A coil of vacuum hose rides on the arm's turning frame and needs something to hang on. Datum: centre of the outer face of a steel foot plate, 32 x 92 x 10, which lies flat on the frame's upright flank, its long side rising 17° toward the front. x is forward, y up, z out from the plate.

The coil is 30 mm hose wound about 300 wide and 400 high. It weighs some 2.5 kg and fills z 50 to 240. The inside of its top must rest at x -220, y 204. It must not slide off when the frame turns at 175°/s or the carrier drives over rubble; count on three times its weight.

A motor sticks out of the same flank, its axis at x 40, y -132; keep 100 mm from that axis. The hanger lives outdoors. One for each machine, ten machines a year.

With a load of 75 N this needs no more than a bent bar. I use 16 mm round S355, which is welded to the plate and painted.

It leaves the plate square, 40 mm out, then runs 295 mm back and up, away from the motor. There it turns outward for 220 mm. This is the length the coil hangs on, and its top lies at y 196 + 8 = 204. The last 55 mm turn up as a horn that keeps the coil from sliding off.

All three bends are 90° on a 32 mm centre line, twice the bar's diameter, so one bending tool makes them all. The shortest leg still keeps 8 mm of straight bar for the weld.

The load's middle lies 220 back and 145 out from the foot, a lever of 263 mm. 75 N give 19.8 N m, and on a section modulus of 402 mm³ at most 49 MPa.

The model, in FreeCAD:

```python
"""Hose hanger. The origin is the centre of the foot plate's back, 10 behind the brief's datum, and z points into the frame: z = -50 here is 40 out in the brief."""

import FreeCAD as App
import Part
from FreeCAD import Vector

HANGER_D = 16
HANGER_BEND = 32
HANGER_FOOT_T = 10
DOWN = Vector(0, 0, -1)
HANGER_PATH = [
    Vector(0, 0, -HANGER_FOOT_T),
    Vector(0, 0, -50),
    Vector(-220, 196, -50),
    Vector(-220, 196, -270),
    Vector(-220, 251, -270),
]

# Every corner of the path is square, so each bend starts and ends HANGER_BEND from it
edges = []
start = HANGER_PATH[0]
for before, corner, after in zip(HANGER_PATH, HANGER_PATH[1:], HANGER_PATH[2:]):
    back = (before - corner).normalize()
    ahead = (after - corner).normalize()
    bend_start = corner + back * HANGER_BEND
    bend_end = corner + ahead * HANGER_BEND
    centre = corner + (back + ahead) * HANGER_BEND
    bend_mid = centre + (corner - centre).normalize() * HANGER_BEND
    edges.append(Part.LineSegment(start, bend_start).toShape())
    edges.append(Part.Arc(bend_start, bend_mid, bend_end).toShape())
    start = bend_end
edges.append(Part.LineSegment(start, HANGER_PATH[-1]).toShape())
path = Part.Wire(edges)

profile = Part.Wire([Part.makeCircle(HANGER_D / 2, HANGER_PATH[0], DOWN)])

result = path.makePipeShell([profile], True, False)
Part.show(result)
```
